We need 1,200 arms a year for a quadcopter that trainees crash often, each carrying one motor and meeting three identical arms at right angles in the hub. With x along the arm from the craft's centre, plates above and below clamp it out to x 40.5 with M3 screws at 21.57 and 35.5, of which the inner one must stay in place when an arm is changed; the motor stands on top at 117.5 on four M3 screws on a 16 mm circle, at 45 degrees to the arm, with a 27.5 mm rotor above and a spinning 5.7 mm screw head that dips 0.25 mm below the arm's top face. The motor lifts with 13 N, its three leads are taped along the top, the tip must stay within 150 mm of the centre, and a broken arm must not splinter.

Splinters rule out carbon laminate, so the arm is routed from 4 mm aluminium 7075-T6, which bends first. Pockets from below leave a 1 mm skin. The arm then weighs about as much as a solid 3 mm one but is stiffer, and its top stays smooth for the leads, with edges chamfered 0.5 mm. The highest stress is about 13 x 43.5 x 2.54 / 38 = 38 MPa, at x 74. Three diagonal ribs, 1.2 mm wide, keep the pocketed length from twisting.

An open fork, 3.2 mm wide, straddles the inner screw, so the arm pulls straight out once that is slack and the outer screw is removed. The root is a blunt 90-degree wedge, whose flanks key against the neighbouring arms.

The arm narrows to just under 14 mm, then widens to 25 mm under the motor. Its point ends at x 139.9, 8.6 mm beyond the rotor, and takes knocks before the rotor does. A 7 mm hole clears the spinning screw head and lets a key reach it.

The part in build123d (millimetres):

```python
"""Arm."""

import math
from build123d import *

DIAGONAL = 235
MOTOR_R = DIAGONAL / 2
ARM_ANGLES = (45, 135, 225, 315)
ARM_T, ARM_CHAMFER = 4, 0.5
M3_CLEAR = 3.2
STACK = 30.5  # standard 30.5 mm square for flight stacks
STACK_R = STACK / math.sqrt(2)
ARM_SCREW_R = 35.5
ROOT_HALF, ROOT_TIP, ROOT_GAP = 8.5, 4.5, 0.04  # the mitred roots key against each other in the middle
ARM_OUTLINE = [(ROOT_TIP, ROOT_TIP - ROOT_GAP, 1), (ROOT_HALF + ROOT_GAP, ROOT_HALF, 2), (60, 7.2, 200), (97, 6.8, 25),
               (114, 13, 20), (130, 11.5, 16), (141, 0, 3)]
MOTOR_PCD = 16  # standard 16 mm motor pattern, four M3
MOTOR_RELIEF_D = 7  # clears the shaft screw
SKIN, POCKET_R = 1, 1.3
ARM_POCKET = [(44, 3, 0), (74, 4.9, 0), (101, 5, 0), (108, 8.3, 0)]
RIBS, RIB_FIRST, RIB_PITCH, RIB_W, RIB_ANGLE = 3, 68, 12, 1.2, 42  # a zigzag that keeps the pocketed arm from twisting
TIP_POCKET = [(126.5, 9.2, POCKET_R), (129.2, 9.2, POCKET_R), (138, 0, POCKET_R)]


def turned(x, y, degrees):
    """The point (x, y) turned about the origin."""
    c, s = math.cos(math.radians(degrees)), math.sin(math.radians(degrees))
    return x * c - y * s, x * s + y * c


def other_side(corners):
    return [(x, -y, r) for x, y, r in reversed(corners)]


def both_sides(half):
    return half + other_side([c for c in half if c[1]])


def rounded(corners):
    """A sketch through (x, y, radius) corners."""
    points = [c[:2] for c in corners]
    if sum(a[0] * b[1] - a[1] * b[0] for a, b in zip(points, points[1:] + points[:1])) < 0:
        points.reverse()
    with BuildSketch() as shape:
        Polygon(*points, align=None)
        for x, y, r in corners:
            if r:
                fillet(shape.vertices().sort_by_distance((x, y, 0))[0], r)
    return shape.sketch


def on_arms(radius):
    return [turned(radius, 0, a) for a in ARM_ANGLES]


MOTOR_HOLES = on_arms(MOTOR_PCD / 2)

with BuildPart() as arm:
    extrude(rounded(both_sides(ARM_OUTLINE)), ARM_T)
    with BuildSketch():  # a fork for the stack screw: the arm pulls out once that is slack
        SlotCenterPoint((0, 0), (STACK_R, 0), M3_CLEAR)
    extrude(amount=ARM_T, mode=Mode.SUBTRACT)
    chamfer(arm.edges().group_by(Axis.Z)[-1], ARM_CHAMFER)
    with BuildSketch() as pockets:
        add(rounded(both_sides(ARM_POCKET)))
        for k in range(RIBS):
            with Locations((RIB_FIRST + k * RIB_PITCH, 0)):
                Rectangle(2 * RIB_PITCH, RIB_W, rotation=RIB_ANGLE * (-1) ** k, mode=Mode.SUBTRACT)
        fillet(pockets.vertices(), POCKET_R)
        add(rounded(both_sides(TIP_POCKET)))
    extrude(amount=ARM_T - SKIN, mode=Mode.SUBTRACT)
    with Locations((ARM_SCREW_R, 0)):
        Hole(M3_CLEAR / 2)
    with Locations((MOTOR_R, 0)):
        Hole(MOTOR_RELIEF_D / 2)
        with Locations(*MOTOR_HOLES):
            Hole(M3_CLEAR / 2)

result = arm.part
```
